- What it does: covers a ring of screws at the root of a robot's upper arm, so that dirt and fingers stay out and the arm looks closed.
- Datum: the face where arm and shoulder joint meet, z along the arm.
- The arm starts with a flange 146 mm across and 12 mm high. On it stand twelve M5 heads, 8.5 mm across and 5 mm high, on a 132 mm circle.
- Above the flange the arm is 121 mm across, narrowing to 120.5 mm at z = 31.
- The far end of the arm already carries the elbow housing, whose outline along the arm is 138 x 116 mm. The cover goes on over that.
- Fitters pull it clear of the screws, without tools.
- Coolant mist and people's hands.
- 1,500 a year.

A closed ring has no joint to come open, but it must pass the elbow. The elbow's outline measures 2 x (138 + 116) = 508 mm round, against 381 mm for the ring's narrowest bore: a stretch of 33 %. Silicone takes that and springs back, so I mould the band in one piece.

The skirt's bore is 143 mm, 2 % under the 146 mm flange. It grips by its own tension and needs no fastener. Its wall is 4 mm thick.

Above 17 mm the outside tapers from 151 to 129 mm, and the inside follows it over the screw heads. At 31 mm a lip 2 mm thick closes in on the arm, with 0.4 mm of gap all round.

The piece is round and has no clips or holes, and a soft part comes off the mould's core by stretching.

The part in build123d (millimetres):

```python
"""Band."""

import math
from build123d import *

ARM_ROOT_D = 121.5
ARM_WAIST_D = 108
ARM_WAIST_Z = 420
BAND_D, BAND_TOP_D, BAND_SKIRT, BAND_H, BAND_WALL = 151, 129, 17, 31, 4


def chamfered(profile):
    """Corners (diameter, z) of a closed profile; a third number chamfers that corner."""
    corners = []
    for k, (d, z, *size) in enumerate(profile):
        if not size:
            corners.append((d, z))
            continue
        for other in (profile[k - 1], profile[(k + 1) % len(profile)]):
            share = size[0] / math.hypot((other[0] - d) / 2, other[1] - z)
            corners.append((d + (other[0] - d) * share, z + (other[1] - z) * share))
    return corners


def half_section(profile):
    with BuildSketch(Plane.XZ) as section:
        with BuildLine():
            Polyline(*[(d / 2, z) for d, z in chamfered(profile)], close=True)
        make_face()
    return section.sketch


def arm_d(z):
    """The upper arm's diameter on its long taper."""
    return ARM_ROOT_D + (ARM_WAIST_D - ARM_ROOT_D) * z / ARM_WAIST_Z


def band_profile():
    """Its skirt is 2 % under the flange that it is stretched over."""
    skirt, lip = BAND_D - 2 * BAND_WALL, arm_d(BAND_H) + 0.8
    return [(skirt, 0), (BAND_D, 0), (BAND_D, BAND_SKIRT), (BAND_TOP_D, BAND_H), (lip, BAND_H), (lip, BAND_H - 2), (BAND_TOP_D - 2.5, BAND_H - 2), (skirt, BAND_SKIRT - 0.5)]


profile = band_profile()

with BuildPart() as piece:
    revolve(half_section(profile), Axis.Z)

result = piece.part
```
